- The free-turning front support of a robot vacuum cleaner; it rolls on floors and rugs.
- Datum: its own axis, level and 10 mm above the floor.
- It turns on a fixed steel pin, 3 mm across.
- The fork's slot is 13 mm wide at its mouth and 12.7 mm at its top, which is 11.6 mm above the axis. Fore and aft it leaves 10.9 mm from the axis at the mouth.
- The fork swivels about an upright axis 6 mm away, so the roller is often twisted on the spot. On that axis the head of the fork's steel stem, 7 mm across, hangs into the slot, down to 10.3 mm above the roller's axis.
- It carries 2 to 4 N when running at 0.3 m/s, and up to 33 N if the robot is set down on its nose.
- Hair, grit and damp floors. It must not mark the floor or need oil.
- 50,000 a year.

Running dry on a steel pin among grit calls for a material that slides without oil. Acetal does, and moulding gives the bore and tread in one shot.

The axis height sets the radius of 10 mm. At 12 mm wide, the roller has at least 0.35 mm of play on each side in the slot. The tread is a barrel, 1.6 mm lower at its edges than in the middle. It therefore touches a hard floor near one point and twists easily when the fork swivels. The widest line is also the mould's parting, so both halves release.

Solid, it would be thick enough to sink as it cools. A ring-shaped pocket in each face leaves a 2.2 mm web between hub and rim. The bore is 3.16 mm, free on the pin, with a lead-in at one end.

The model, in build123d:

```python
"""Caster roller. Its axis stands upright here, along z, with the origin at mid-width; in the robot it lies level."""

from build123d import *

CASTER_ROLL_R = 10.0
CASTER_ROLL_W = 12.0


def outline(*corners):
    """A closed sketch through corners (x, y) or (x, y, radius)."""
    points = [c[:2] for c in corners]
    if sum(a[0] * b[1] - a[1] * b[0] for a, b in zip(points, points[1:] + points[:1])) < 0:
        points.reverse()
    with BuildSketch() as sketch:
        Polygon(*points, align=None)
        for x, y, radius in (c for c in corners if len(c) > 2 and c[2]):
            fillet(sketch.vertices().sort_by_distance((x, y, 0))[0], radius)
    return sketch.face()


def turned(*corners, arc=360):
    """A section (r, z) revolved about z; a part of a ring lies evenly to both sides of -y."""
    solid = Solid.revolve(Plane.XZ * outline(*corners), arc, Axis.Z)
    return solid if arc == 360 else solid.rotate(Axis.Z, -90 - arc / 2)


half, r = CASTER_ROLL_W / 2, CASTER_ROLL_R
with BuildPart() as roller:
    with BuildSketch(Plane.XZ):
        with BuildLine():
            ThreePointArc((r - 1.6, -half), (r, 0), (r - 1.6, half))
            Polyline((r - 1.6, half), (1.9, half), (1.58, half - 0.3), (1.58, -half), (r - 1.6, -half))
        make_face()
    revolve(axis=Axis.Z)
    add([turned((3.4, s * half), (r - 3.2, s * half), (r - 3.4, s * 1.1), (3.6, s * 1.1)) for s in (1, -1)], mode=Mode.SUBTRACT)

result = roller.part
```
